We need the cover that closes a micro servo from below. Take the centre of its base as datum, z up. It meets the case at z = 6, where the case measures 23.18 x 12.18 outside and has a rebate 22.18 x 11.18 and 0.5 deep. The whole thing passes a 23.5 x 12.5 mm cut-out.

Inside, a motor 10 across, and 8 over the flats that face ±x, ends at z = 2.7 on x = -5.95, with an end cap from z = 4.2 down that is 0.1 smaller a side, a rear boss 3.5 across and 0.8 long and solder tags at y = ±3.7 that reach down to z = 1.2; back it up in case its glue lets go. A circuit board 9.9 wide, from x = -1.8 to 10.4, with its +x corners cut away beyond x = 8.8 and y = ±3.3 to pass the screws, needs support at z = 6.5 and has components on its underside. Four 1 mm screws come up at (±10.1, ±4.6), with heads 1.9 across and 0.6 high that mustn't stand proud. A flat lead, 2.7 x 0.9, leaves at the +x end between z = 5.6 and 6.5 and gets tugged by hand; the case's rim has a notch for it, 2.7 wide and up to z = 6.5.

A shallow nylon moulding with 1 mm walls does all this with a straight pull. Its spigot, 22.06 x 11.06 and 0.5 high, steps into the case's rebate with 0.06 a side, which locates the cover and keeps dust from a straight path.

A ring 6 mm across stands 0.15 short of the motor and clears its rear boss. It catches the motor without loading it. Ribs near the board's long edges hold it at z = 6.5 and leave the middle free for components.

The screw heads sit in corner recesses 0.7 deep, so they end 0.1 inside the base. The floor steps up over them to stay 1 mm thick, and 2.3 mm posts carry the clamping force to the case.

The lead's notch matches its 2.7 x 0.9 section. A ridge 0.2 high across it squeezes the insulation, so a tug doesn't go straight to the solder. The outside has 1.5 degrees of draft.

The part in build123d (millimetres):

```python
"""Bottom cover."""

from math import radians, tan
from build123d import *

CASE_L, CASE_W, CASE_R = 23, 12, 0.8  # at the upper seam
LOW_SEAM = 6
TOP_SEAM = 16.5
DRAFT, BASE_DRAFT = 0.5, 1.5
EDGE_R = 0.15
NICK_L, NICK_W, NICK_H = 0.15, 5, 0.2  # in the lower seam at the -x end, where the gate is trimmed
RECESS_H, RECESS_R = 0.7, 1.1  # for the screw heads
WALL = 1
RIB = 0.9
LIP_H = 0.5
SKIRT = 0.5
SEAM_PLAY = 0.06
LEAD_IN = 0.15
SCREW_X, SCREW_Y, POST_D, SCREW_HOLE = 10.1, 4.6, 2.3, 1.15
SEAT_X = 7.9
WELL_H = 0.8
BACKING_D, BACKING_PLAY, LEDGE_Y, LEDGE_X = 6, 0.15, 4.3, -1.1  # ring behind the motor, ribs under the board
PINCH_W, PINCH_H = 0.5, 0.2  # ridge that squeezes the lead in its notch
DECK_TOP = TOP_SEAM - WELL_H
DECK = DECK_TOP - WALL  # underside of the gear deck
SPREAD = (TOP_SEAM - LOW_SEAM) * tan(radians(DRAFT))  # the case is this much a side larger at the lower seam
MOTOR_CENTRES, GEAR_CENTRES = 5.55, 6  # from the pin to the motor and to the output
OUT_X = 5.6
PIN_X = OUT_X - GEAR_CENTRES
MOTOR_X = PIN_X - MOTOR_CENTRES
MOTOR_L = 12
CORE_D = 0.9
BOARD_Z = LOW_SEAM + LIP_H  # the side with the controller, which faces down
UP = (Align.CENTER, Align.CENTER, Align.MIN)
DOWN = (Align.CENTER, Align.CENTER, Align.MAX)
CORNERS = [(x, y) for x in (-SCREW_X, SCREW_X) for y in (-SCREW_Y, SCREW_Y)]


def level(z):
    return Plane.XY.offset(z)


def hanging(z):
    """A sketch plane at height z from which features grow downward."""
    return Plane(origin=(0, 0, z), x_dir=(1, 0, 0), z_dir=(0, 0, -1))


def case_outline(grow=0):
    """The case's outline at the upper seam, larger by so much a side."""
    with BuildSketch() as outline:
        RectangleRounded(CASE_L + 2 * grow, CASE_W + 2 * grow, max(CASE_R + grow, 0.3))
    return outline.sketch


with BuildPart() as room:
    with BuildSketch(hanging(BOARD_Z)):
        add(case_outline(SPREAD - WALL))
    extrude(amount=BOARD_Z - WALL, taper=BASE_DRAFT)
    fillet(room.edges().group_by(Axis.Z)[0], EDGE_R)
    with BuildSketch(level(WALL)):  # pads over the corner recesses
        with Locations(CORNERS):
            Circle(RECESS_R + WALL)
    extrude(amount=RECESS_H, mode=Mode.SUBTRACT)
    with BuildSketch(level(WALL)):
        with Locations(CORNERS):
            Circle(POST_D / 2)
    extrude(amount=BOARD_Z - WALL, taper=DRAFT, mode=Mode.SUBTRACT)
    for x, width in ((LEDGE_X, RIB), (SEAT_X + RIB, 2 * RIB)):  # ribs under the board
        with BuildSketch(level(WALL)):
            with Locations([(x, side * (LEDGE_Y + 1)) for side in (1, -1)]):
                Rectangle(width + 0.1, 2)
        extrude(amount=BOARD_Z - WALL, taper=DRAFT, mode=Mode.SUBTRACT)
    with BuildSketch(level(WALL)):
        with Locations((MOTOR_X, 0)):
            Circle(BACKING_D / 2)
            Circle(BACKING_D / 2 - RIB, mode=Mode.SUBTRACT)
    extrude(amount=DECK - MOTOR_L - BACKING_PLAY - WALL, mode=Mode.SUBTRACT)
with BuildPart() as cover:
    with BuildSketch(hanging(LOW_SEAM)):
        add(case_outline(SPREAD))
    extrude(amount=LOW_SEAM, taper=BASE_DRAFT)
    fillet(cover.edges().group_by(Axis.Z)[0], EDGE_R)
    with BuildSketch(level(LOW_SEAM)):  # spigot
        add(case_outline(SPREAD - SKIRT - SEAM_PLAY))
    extrude(amount=LIP_H)
    chamfer(cover.edges().group_by(Axis.Z)[-1], LEAD_IN / 2)
    add(room.part, mode=Mode.SUBTRACT)
    with BuildSketch():
        with GridLocations(2 * (SCREW_X + RECESS_R), 2 * (SCREW_Y + RECESS_R), 2, 2):
            RectangleRounded(4 * RECESS_R, 4 * RECESS_R, RECESS_R)
    extrude(amount=RECESS_H, mode=Mode.SUBTRACT)
    with Locations(CORNERS):
        Cylinder(SCREW_HOLE / 2, BOARD_Z, align=UP, mode=Mode.SUBTRACT)
    with Locations((-CASE_L / 2 - SPREAD, 0, LOW_SEAM)):
        Box(2 * NICK_L, NICK_W, NICK_H, align=DOWN, mode=Mode.SUBTRACT)
    with Locations((CASE_L / 2, 0, BOARD_Z)):  # notch for the lead
        Box(3 * WALL, 3 * CORE_D, CORE_D, align=DOWN, mode=Mode.SUBTRACT)
    with BuildSketch(Plane.XZ):
        with Locations((CASE_L / 2 - WALL / 2, BOARD_Z - CORE_D)):
            Trapezoid(PINCH_W, PINCH_H, 60, align=(Align.CENTER, Align.MIN))
    extrude(amount=1.5 * CORE_D, both=True)

result = cover.part
```
